The piston of an electric cylinder joins a ball nut to a hollow push rod and keeps both from turning. Distances run from its front face.
- Barrel: bore 50 mm. 187 mm lies between the end buffers; travel is 104 mm. The rear buffer's 39 mm bore and the room behind it, 10.5 mm deep in all, take in the end of the ball nut.
- Rod: 27.95 mm across, ending in 18 mm of M27x1 thread, 23 mm bore; its end lies at 32 mm.
- Ball nut: body 37.95 mm across and 40 long, shoulder at 51, with a 14 mm nose M35x1.5 pointing forwards. An M4 x 6 set screw locks the nose. A 20 mm screw passes through.
- Two guide strips, 5.35 x 1.5 mm, for grooves 5.6 mm wide.
- Two acetal keys, 9.92 x 50 x 5.5 mm with 3 mm corners, at opposite ends of one diagonal, upper right and lower left seen from the front, outer faces 26.5 mm from the axis, 93 N sideways each. They run in keyways 10 mm wide in the barrel.
- Magnet, 6 across and 8 long, near the top, lying along the stroke.
- The rod's air must bypass the nut.
- 5,000 N both ways; 1,500 a year.

Travel fixes the length: 187 − 104 = 83 mm. I turn it from aluminium 6061-T6, 49 mm across, so only the guide strips and the keys touch the barrel. The strips' grooves lie 71 mm apart, near the ends, for the longest guiding base.

Rod and nut enter from opposite ends, each on a plain pilot, 28 and 38 mm, ahead of its thread, because threads alone do not centre. Between them is a 3 mm web on which the rod's end seats. Push shears it at 5,000 / (π × 27.5 × 3) = 19 MPa.

The keys press into milled pockets 9.84 mm wide, 0.08 tight. The floor, 21 mm from the axis, leaves 2 mm over the nut's pilot.

The magnet sits at the bottom of a hole 24 mm deep, 19 mm above the axis. An M4 hole at 43.5 mm meets the nut's thread, and a 2.5 mm breather just behind the web lets out the rod's air.

CAD program (CadQuery, mm):

```python
"""Piston."""

import cadquery as cq

EDGE = 0.5
RELIEF = 3
FINE_RELIEF = 2
FIT = 0.05
MOULDED_FIT = 0.25
BORE = 50
KEYWAY_W = 10
KEY_TURNS = (45, 225)
ROD_D = 28
TUBE_BORE = 23
TUBE_THREAD = 27
PISTON_D, PISTON_L = 49, 83
PILOT_L, TUBE_DEPTH, WEB_L, NUT_DEPTH = 15, 32, 3, 32
GUIDE_T = 1.5
GUIDE_W = 5.6
GUIDE_ZS = (6, PISTON_L - 6)
SLIDE_L = 50
SLIDE_R = 3
SLIDE_FLOOR = 21
SLIDE_PLAY, SLIDE_GRIP = 0.08, 0.08  # in the keyway, which lets the rod turn 0.09 degrees either way; tight in the piston
MAGNET_D = 6
MAGNET_Y = 19
MAGNET_DEPTH = 24
GRUB_D = 4
GRUB_Z = 43.5
BREATHER_D, BREATHER_Z = 2.5, TUBE_DEPTH + WEB_L + RELIEF / 2  # the rod's air bypasses the ball nut
GUIDE_BORE = BORE - FIT - 2 * GUIDE_T
SLIDE_W = KEYWAY_W - SLIDE_PLAY
POCKET_W, POCKET_L = SLIDE_W - SLIDE_GRIP, SLIDE_L + MOULDED_FIT
NUT_D = 38
NUT_THREAD = 35
SEAT_Z = PISTON_L - NUT_DEPTH


def ring(d, bore, z, length):
    """A plain ring from z upward; subtracted, it is a groove."""
    return cq.Workplane("XY", origin=(0, 0, z)).circle(d / 2).circle(bore / 2).extrude(length)


web = TUBE_DEPTH + WEB_L
bore_profile = [
    (0, 0),
    (ROD_D / 2 + EDGE, 0),
    (ROD_D / 2, EDGE),
    (ROD_D / 2, PILOT_L),
    (TUBE_THREAD / 2, PILOT_L),
    (TUBE_THREAD / 2, TUBE_DEPTH - FINE_RELIEF),
    ((TUBE_THREAD + EDGE) / 2, TUBE_DEPTH - FINE_RELIEF),
    ((TUBE_THREAD + EDGE) / 2, TUBE_DEPTH),
    (TUBE_BORE / 2, TUBE_DEPTH),
    (TUBE_BORE / 2, web),
    ((NUT_THREAD + EDGE) / 2, web),
    ((NUT_THREAD + EDGE) / 2, web + RELIEF),
    (NUT_THREAD / 2, web + RELIEF),
    (NUT_THREAD / 2, SEAT_Z),
    (NUT_D / 2, SEAT_Z),
    (NUT_D / 2, PISTON_L - EDGE),
    (NUT_D / 2 + EDGE, PISTON_L),
    (0, PISTON_L),
]
bores = cq.Workplane("XZ").polyline(bore_profile).close().revolve(360, (0, 0, 0), (0, 1, 0))

piston = (
    cq.Workplane("XY")
    .circle(PISTON_D / 2)
    .extrude(PISTON_L)
    .edges("%CIRCLE")
    .chamfer(EDGE)
    .cut(bores)
)

for z in GUIDE_ZS:
    piston = piston.cut(ring(BORE, GUIDE_BORE, z - GUIDE_W / 2, GUIDE_W))

pocket = (
    cq.Workplane("XY")
    .box(POCKET_W, PISTON_D, POCKET_L, centered=(True, False, True))
    .edges("|Y")
    .fillet(SLIDE_R)
    .translate((0, SLIDE_FLOOR, PISTON_L / 2))
)
for angle in KEY_TURNS:
    piston = piston.cut(pocket.rotate((0, 0, 0), (0, 0, 1), angle))

for d, z in ((GRUB_D, GRUB_Z), (BREATHER_D, BREATHER_Z)):
    piston = piston.cut(cq.Workplane("XZ", origin=(0, 0, z)).circle(d / 2).extrude(-PISTON_D))

magnet_hole = cq.Workplane("XY").center(0, MAGNET_Y).circle(MAGNET_D / 2 + FIT).extrude(MAGNET_DEPTH)
piston = piston.cut(magnet_hole)

result = piston
```
